- Drops on a nicked glass fibre and bends it until it breaks.
- Datum: centre of its guide pocket; z = 0 is the pocket's mouth, which faces down; y positive to the rear.
- Pocket: 6.7 (x) by 9.1 (y), 8.3 deep, with upright corners of radius 1.7. A retaining plate under the mouth has an opening of 7.2 by 8.0.
- Fibre: along x at z -3.5, anywhere from y -2.9 to 0.7. A rubber strip, 2 x 5.4 x 1.5 mm, must stop with its face at z -4.0.
- A steel cam, x -3 to -1, top at z -5.4, slides rearwards below. It must hold the anvil 1.1 mm up until 0.7 mm before its run ends; at the very end its front stands at y 4.4.
- A blade, x -1 to 1, runs beside the cam.
- A 3 mm spring, 6 mm long when the anvil is down, pushes with about 1 N.
- 40,000 drops without oil. Yearly need: 2,000.

The toe rubs on a steel cam without oil, so the anvil is milled from 420 stainless and hardened.

Its upper body, 6.6 x 9 x 6.7 mm, slides in the pocket. The lower body is only 7.4 mm long, which leaves a shoulder at each end that lands on the retaining plate by 0.5 mm. That sets the bottom stop.

The strip sits in a groove 0.6 mm deep and stands 0.9 mm proud, which brings its face to z -4.0. The groove is 2 mm longer than the strip, so the strip is glued flush with the front end, from y -3.7 to 1.7; centred, it would miss a fibre at y -2.9.

A toe reaches down to z -6.5, so a cam at -5.4 lifts it by 1.1 mm. The toe spans x -3.3 to -1.6, over the cam and 0.6 mm clear of the blade. Its rear face is at y 3.7, so it falls off the cam 0.7 mm before the end.

The lift acts at one corner. The spring's pocket is therefore moved towards the toe, by 0.8 and 1.4 mm, to lessen cocking.

The part in OpenSCAD (millimetres):

```openscad
// Anvil.

$fn = 96;

DECK = 26.5;
HINGE_Z = 32;
CORNER = 1.7;  // matches the pocket's inside corners, which a 3.175 cutter leaves
PLAY = 0.05;
FIBRE_Z = 30;
SEAT_H = FIBRE_Z - DECK;
PLATE_UNDER = FIBRE_Z + SEAT_H - HINGE_Z;
ANVIL_W = 6.6;
ANVIL_L = 9;
ANVIL_H = 6.7;
ANVIL_STEP = 0.8;
ANVIL_DROP = 0.5;
ANVIL_ROOM = 1.6;
STRIP_W = 2;
STRIP_T = 1.5;
STRIP_SINK = 0.6;
ANVIL_END = ANVIL_L / 2 - ANVIL_STEP;
STRIP_Z = FIBRE_Z - ANVIL_DROP - HINGE_Z - PLATE_UNDER;
ANVIL_FACE = STRIP_Z + STRIP_T - STRIP_SINK;
TOE_W = 1.7;
TOE_L = 1.6;
TOE_H = 3.4;
ANVIL_SEAT = [-0.8, 1.4];  // the spring stands toward the toe, so that the anvil cocks less
ANVIL_SPRING = [0.25, 3, 8, 9.5, 6];

eps = 0.01;

module rounded_rect(w, l, r) {
    offset(r = r) offset(delta = -r) square([w, l], center = true);
}

module foot() {
    translate([0, 0, ANVIL_FACE])
        linear_extrude(-ANVIL_FACE)
            rounded_rect(ANVIL_W, 2 * ANVIL_END, 0.8);
}

// rides on the cam
module toe() {
    translate([(TOE_W - ANVIL_W) / 2, ANVIL_END - TOE_L / 2, ANVIL_FACE])
        mirror([0, 0, 1])
            linear_extrude(TOE_H)
                rounded_rect(TOE_W, TOE_L, 0.79);
}

module groove() {
    w = STRIP_W + 2 * PLAY;
    translate([-w / 2, -ANVIL_END - eps, ANVIL_FACE - eps])
        cube([w, 2 * (ANVIL_END + eps), STRIP_SINK + eps]);
}

module spring_seat() {
    depth = ANVIL_SPRING[4] - ANVIL_ROOM;
    translate([ANVIL_SEAT[0], ANVIL_SEAT[1], ANVIL_H - depth])
        cylinder(d = ANVIL_SPRING[1] + 0.3, h = depth + eps);
}

module anvil() {
    difference() {
        union() {
            linear_extrude(ANVIL_H)
                rounded_rect(ANVIL_W, ANVIL_L, CORNER);
            foot();
            toe();
        }
        groove();
        spring_seat();
    }
}

anvil();
```
